Needed: a short shaft that carries the drive of a wooden automaton from a pinion to a peg wheel, with a show gear turning along between them. One a kit, 5,000 a year.

Distances run from the inner face of the right wall, into the box.
- Wall: 3 mm thick, 5.3 mm hole. Another panel stands 2 mm behind it.
- Pinion, 6 mm wide: 0.2 to 6.2.
- Show gear, 6 mm: 23.9 to 29.9.
- Post with an 8.3 mm hole: 30.1 to 33.1.
- Peg wheel, 6 mm: 33.6 to 39.6.

All the wheels have 8 mm bores. Pinion and peg wheel have three flats, 3 mm from the axis, at 0°, 90° and 270°; the show gear has only the one at 0°.

A jammed drive puts 350 N mm through the shaft and 39 N on the pinion. The builder pushes the wheels on by hand, without glue, and each must stop in its place.

No wheel bore is larger than 8 mm, so the axle is turned from 8 mm beech dowel and the flats are milled afterwards. It is 43.8 mm long. A 5 mm neck, 3.8 mm long, runs in the wall. Its shoulder leaves 0.2 mm of float and its end clears the panel behind.

The flats double as stops. From the neck's end, the 0° flat runs in to 29.9 mm, and the other two only to 6.2 mm. So the show gear slides past the pinion's seat and stops 0.2 mm short of the post, and the pinion stops at its own place. From the other end, three flats run to 33.6 mm for the peg wheel. Between them 3.7 mm stays round, as the journal in the post.

Three flats leave a 6 mm core, and 350 N mm on it is about 8 MPa in torsion. At the neck, about 33 N acting 1.7 mm away gives under 5 MPa.

CAD program (build123d, mm):

```python
"""Axle, along Z. The right wall's inner face is at z = 92 (INSIDE_X), and the brief's distances into the box run from there toward lower z."""

from math import cos, radians, sin, sqrt
from build123d import *

PLY = 3
FLOAT = 0.2  # end float on each side of a moving piece
GAP = 0.5  # room beside a piece that must not rub
LEAD_IN, EDGE_BREAK = 0.4, 0.2  # chamfers on dowel ends and on shoulders
THIN_SHAFT = 5
THICK_SHAFT = 8
DRIVE_KEY = dict.fromkeys((0, 90, 270), 3)
WHEEL_KEY = {0: 3}
INSIDE_X = 92
MODULE = 2
TRANSFER_TEETH = 12
CAM_TEETH = 27
AXLE_Z = 59
CAM_Z = 48
TRANSFER_X = sqrt((MODULE * (CAM_TEETH + TRANSFER_TEETH) / 2) ** 2 - (AXLE_Z - CAM_Z) ** 2)
TRANSFER_PITCH_X = TRANSFER_X + MODULE * TRANSFER_TEETH / 2
PEG_WHEEL_X = TRANSFER_PITCH_X + MODULE + 2 * GAP
POST_X = PEG_WHEEL_X + 2 * PLY + GAP
LARGE_X = POST_X + PLY + FLOAT
PINION_X = INSIDE_X - FLOAT - 2 * PLY
STUB = 0.6  # a shaft stands this far out of the last piece on it


def polar(radius, angle, centre=(0, 0)):
    return centre[0] + radius * cos(radians(angle)), centre[1] + radius * sin(radians(angle))


AXLE = dict(start=PEG_WHEEL_X - STUB, steps=[(THICK_SHAFT, INSIDE_X - FLOAT), (THIN_SHAFT, INSIDE_X + PLY + STUB)],
            first=[(DRIVE_KEY, PEG_WHEEL_X + 2 * PLY)], last=[(DRIVE_KEY, PINION_X), (WHEEL_KEY, LARGE_X)])


def shaft_profile(start, steps):
    """The points (radius, z) from end to end, with a lead-in at both and a broken edge on each shoulder."""
    radii, stations = [0, *[d / 2 for d, _ in steps], 0], [start, *[end for _, end in steps]]
    points = []
    for before, after, z in zip(radii, radii[1:], stations):
        edge = EDGE_BREAK if before and after else LEAD_IN
        points += [(before, z), (after - edge, z), (after, z + edge)] if after > before else [(before, z - edge), (before - edge, z), (after, z)]
    return points


def shaft(start, steps, first=(), last=()):
    """A stepped dowel, with each key's flats milled in from an end up to its shoulder."""
    size, end = max(steps)[0], steps[-1][1]
    with BuildPart() as dowel:
        with BuildSketch(Plane.XZ):
            Polygon(*shaft_profile(start, steps), align=None)
        revolve(axis=Axis.Z)
        for key, low, high in [*[(key, start, z) for key, z in first], *[(key, z, end) for key, z in last]]:
            for way, height in key.items():
                with Locations(Location((*polar(height, way), low), (0, 0, way))):
                    Box(size, size, high - low, align=(Align.MIN, Align.CENTER, Align.MIN), mode=Mode.SUBTRACT)
    return dowel.part


result = shaft(**AXLE)
```
